The caster of a small indoor robot car is a steel ball caged by two upright blades that cross at right angles under a beam 17.145 mm wide. Only one blade is fixed to the beam; the other is just lapped into it. Measured down from the beam's underside, each blade has a neck 11 mm wide and 3.175 mm thick for the first 3.175 mm, then widens to 26 mm. This part goes over both necks from above before the beam is fitted, and keeps the blades square to each other. The floor is 23 mm below the beam and can drag the ball sideways with about 1.3 N. 500 a year are needed.

The gap between beam and blade shoulders is 3.175 mm, so a flat piece of that sheet fills it and is trapped without any fastening. It is laser-cut from acetal.

A cross-shaped hole takes both necks. It is 11.2 mm tip to tip with 3.3 mm arms, which leaves 0.1 mm at each end of a neck and 0.06 mm at each face. A blade can then twist by about 0.125/11 rad, or 0.7 degrees.

The outline is a 17 mm circle, just inside the beam's width. It leaves 2.7 mm of ring outside the corners of the cross, ample for a 1.3 N side load.

The part in FreeCAD (millimetres):

```python
"""Caster holder. z = 0 is the middle of its thickness, T / 2 below the beam's underside."""

import FreeCAD as App
import Part
from FreeCAD import Vector

T = 3.175  # every plate, beam and clip
CROSS_ARM = 3.3
SLIP = 0.1  # play at each side of a part that slides in
H_W = 11
HOLDER_D = 17
SHEET = -T / 2  # underside of a flat piece


def mirrored(half):
    """A closed outline from its right half."""
    outline = [*half, *[(-x, y) for x, y in reversed(half) if x]]
    return [*outline, outline[0]]


def make_cross(span, arm=CROSS_ARM):
    tip, side = span / 2, arm / 2
    outline = mirrored([(side, -tip), (side, -side), (tip, -side), (tip, side), (side, side), (side, tip)])
    wire = Part.makePolygon([Vector(x, y, SHEET) for x, y in outline])
    return Part.Face(wire).extrude(Vector(0, 0, T))


holder = Part.makeCylinder(HOLDER_D / 2, T, Vector(0, 0, SHEET))
holder = holder.cut(make_cross(span=H_W + 2 * SLIP))

result = holder
Part.show(result)
```
